This is the skeleton of an airship's lower tail fin, which also holds a propeller. Zero is the front corner of the root; x runs aft, y outward.

- Foot: 3 mm thick, with slots 40.2 × 6.2 mm at x = 60 and 265.
- Rudder: hinge line at x = 328, reaching out to y = 428. Hinge pins, 3 mm thick, enter 12 mm into your rear edge (x = 325) at y = 85 and 393.
- Propeller: 150 mm across, centre (165, 135), 3 N either way, square to the fin. Its mount has three M3 screws on an 89 mm radius, at −90°, 30° and 150°.
- Servo: 23 × 12 mm, 24 mm tall, with lugs 32 mm long and 2.5 mm thick, 17 mm above its bottom. Shaft at x = 283, 6 mm from the case's rear end; bottom at y = 118. Its arm turns just beyond the case.
- Guy lines: four, one to each side from each of two points at y = 350.

Film covers both faces. We want at least 0.095 m² within the outline, and very little weight. Thirty a year, indoors.

The slots settle the thickness at 6 mm. Plywood of that thickness is light, holds screws and glued pins, and is laser-cut without tooling. The small holes are drilled in a jig, and the frame is painted.

The outline is 325 mm long at the root, 180 mm at the tip and 428 mm in span, or 0.108 m². Most of it is cut away, leaving a 9 mm rim and 4 mm ribs to carry the film.

Solid wood stays only where something pulls. A 9 mm band surrounds the 160 mm propeller opening, which clears the blades by 5 mm, and widens round the three screws. A solid pad holds the servo's pocket, with 16 mm of wood between its lugs and the opening. Small pads take the hinge pins, in holes 3.1 mm wide and 13 mm deep, and the 3 mm guy-line holes.

Two 40 mm tabs, 3 mm long, fill the foot's slots and end flush.

The model, in CadQuery:

```python
"""Bottom fin frame."""

import math
import cadquery as cq

FIN_CHORD, FIN_SPAN, FIN_SWEEP, FIN_T = 325, 428, 145, 6
FIN_RIM, FIN_RIB, FIN_ROWS, FIN_COLUMNS = 9, 4, 6, 4
SERVO_PAD_Y = 136
SERVO_PAD_W = 54
HINGE_PAD = (34, 14)
GUY_PAD_R = 8
TAB_L, TAB_XS = 40, (60, 265)
FIN_FOOT_T = 3
SLOT_PLAY = 0.2
GUY_Y, GUY_HOLE = 350, 3
GUY_XS = (FIN_SWEEP * GUY_Y / FIN_SPAN + FIN_RIM, FIN_CHORD - GUY_PAD_R)
HINGE_PIN_D = 3
HINGE_PIN_L = 12
HINGE_YS = (85, 393)
HINGE_HOLE_D, HINGE_HOLE_L = HINGE_PIN_D + 0.1, HINGE_PIN_L + 1
MICRO_L = 23
MICRO_W = 12
MICRO_H = 24
MICRO_LUGS = 32
MICRO_LUG_Y = 17
MICRO_LUG_T = 2.5
MICRO_X, MICRO_Y = 283, 118  # its shaft and its bottom
MICRO_MID = MICRO_X - (MICRO_L - MICRO_W) / 2
OPENING_AT = (165, 135)
OPENING_D = 160
SPIDER_R = 89
M3_CLEAR = 3.4


def sin(angle):
    return math.sin(math.radians(angle))


def cos(angle):
    return math.cos(math.radians(angle))


def bar(a, b, width):
    """A strip of a lattice from a to b."""
    a, b = cq.Vector(*a), cq.Vector(*b)
    side = cq.Vector(a.y - b.y, b.x - a.x).normalized() * (width / 2)
    corners = [(p.x, p.y) for p in (a - side, b - side, b + side, a + side)]
    return cq.Workplane("XY").polyline(corners).close().extrude(FIN_T / 2, both=True)


def openings(cells, smallest):
    """The cells of a lattice that are worth cutting out."""
    return cq.Compound.makeCompound(
        [cell for cell in cells.solids().vals() if cell.Volume() > smallest * FIN_T]
    )


def fin_outline():
    return (
        cq.Workplane("XY")
        .polyline([(0, 0), (FIN_CHORD, 0), (FIN_CHORD, FIN_SPAN), (FIN_SWEEP, FIN_SPAN)])
        .close()
    )


GUY_HOLES = [(x, GUY_Y) for x in GUY_XS]
SPIDER_HOLES = [
    (OPENING_AT[0] + SPIDER_R * cos(a), OPENING_AT[1] + SPIDER_R * sin(a)) for a in (-90, 30, 150)
]


def fin_holes(driven):
    """What goes through frame and covering: the servo's pocket, the holes for the guy lines, and the propeller's opening."""
    holes = (
        cq.Workplane("XY")
        .pushPoints([(MICRO_MID, MICRO_Y + MICRO_H / 2)])
        .rect(MICRO_L + SLOT_PLAY, MICRO_H + SLOT_PLAY)
        .extrude(FIN_T / 2, both=True)
        .pushPoints([(MICRO_MID, MICRO_Y + MICRO_LUG_Y + MICRO_LUG_T / 2)])
        .rect(MICRO_LUGS + SLOT_PLAY, MICRO_LUG_T + SLOT_PLAY)
        .extrude(FIN_T / 2, both=True)
        .pushPoints([(MICRO_X, MICRO_Y + MICRO_H + 13 / 2)])
        .rect(18, 13)
        .extrude(FIN_T / 2, both=True)
        .pushPoints(GUY_HOLES)
        .circle(GUY_HOLE / 2)
        .extrude(FIN_T / 2, both=True)
    )
    if driven:
        holes = (
            holes.pushPoints([OPENING_AT])
            .circle(OPENING_D / 2)
            .extrude(FIN_T / 2, both=True)
            .pushPoints(SPIDER_HOLES)
            .circle(M3_CLEAR / 2)
            .extrude(FIN_T / 2, both=True)
        )
    return holes


driven = True

cells = fin_outline().offset2D(-FIN_RIM, "intersection").extrude(FIN_T / 2, both=True)
for y in (FIN_SPAN * k / FIN_ROWS for k in range(1, FIN_ROWS)):
    cells = cells.cut(bar((0, y), (FIN_CHORD, y), FIN_RIB))
for share in (k / FIN_COLUMNS for k in range(1, FIN_COLUMNS)):
    cells = cells.cut(
        bar((FIN_CHORD * share, 0), (FIN_SWEEP + (FIN_CHORD - FIN_SWEEP) * share, FIN_SPAN), FIN_RIB)
    )
pads = (
    cq.Workplane("XY")
    .pushPoints([(MICRO_X, SERVO_PAD_Y)])
    .rect(2 * (FIN_CHORD - MICRO_X), SERVO_PAD_W)
    .extrude(FIN_T / 2, both=True)
    .pushPoints([(FIN_CHORD, y) for y in HINGE_YS])
    .rect(*HINGE_PAD)
    .extrude(FIN_T / 2, both=True)
    .pushPoints(GUY_HOLES)
    .circle(GUY_PAD_R)
    .extrude(FIN_T / 2, both=True)
)
if driven:
    pads = (
        pads.pushPoints([OPENING_AT])
        .circle(OPENING_D / 2 + FIN_RIM)
        .extrude(FIN_T / 2, both=True)
        .pushPoints(SPIDER_HOLES)
        .circle(FIN_RIM)
        .extrude(FIN_T / 2, both=True)
    )
cells = cells.cut(pads.val())

hinge_holes = (
    cq.Workplane("YZ", origin=(FIN_CHORD, 0, 0))
    .pushPoints([(y, 0) for y in HINGE_YS])
    .circle(HINGE_HOLE_D / 2)
    .extrude(-HINGE_HOLE_L)
)
frame = (
    fin_outline()
    .extrude(FIN_T / 2, both=True)
    .edges("|Z")
    .edges(cq.selectors.NearestToPointSelector((FIN_SWEEP, FIN_SPAN, 0)))
    .fillet(8)
    .pushPoints([(x, 0) for x in TAB_XS])
    .rect(TAB_L, 2 * FIN_FOOT_T)
    .extrude(FIN_T / 2, both=True)
    .cut(openings(cells, 300))
    .cut(fin_holes(driven).val())
    .cut(hinge_holes.val())
)

result = frame
```
